- Passes the heat of a UV LED board into the aluminium pan on which the board is screwed, and insulates the two from each other.
- Datum: the centre of the board.
- Board, above: 160 mm square, corners rounded to 3 mm, with 36 LEDs spread over it. They and their resistors take 14 W. Copper on its underside is live, at up to 8 V.
- Pan, below: bare metal, flat for 84 mm each way from the centre.
- Four M3 screws on a 108 mm square pass through board and part into the drawer beneath, and press the stack together.
- Neither face is perfectly flat, and trapped air would leave single LEDs hot.
- Rooms at 10 to 35 °C. The place is sealed against spills.
- 800 a year, one in each instrument.

Live copper faces bare aluminium here, so grease alone would not do: the layer has to insulate as well as conduct. Filled silicone sheet does both, and is soft enough to push the air out between two faces that are not quite flat.

The pad is 0.5 mm thick. Taking 1 W/(m K) for the filled silicone and the heat as spread evenly, it costs 14 × 0.0005 / (1 × 0.16²) = 0.3 K, so a thinner or dearer sheet would gain little.

It has the board's full outline, 160 mm square with 3 mm corners, because the LEDs cover the whole field and any live copper left uncovered could touch the pan. It ends 4 mm before the pan's flat does. Four 3.2 mm holes let the M3 screws through and also hold the pad in place. A flat sheet with round holes is die-cut in one stroke.

CAD program (OpenSCAD, mm):

```openscad
// Thermal pad.

$fn = 96;

SIDES = [-1, 1];
PAD_T = 0.5;
UV_BOARD = 160;
UV_HOLES = 108;

w = UV_BOARD;
h = UV_BOARD;
t = PAD_T;
r = 3;
hole_d = 3.2;

module grid(w, h) {
    for (sx = SIDES, sy = SIDES)
        translate([sx * w / 2, sy * h / 2])
            children();
}

module rounded_rectangle(w, h, r) {
    offset(r = r)
        square([w - 2 * r, h - 2 * r], center = true);
}

linear_extrude(height = t)
    difference() {
        rounded_rectangle(w, h, r);
        grid(UV_HOLES, UV_HOLES)
            circle(d = hole_d);
    }
```
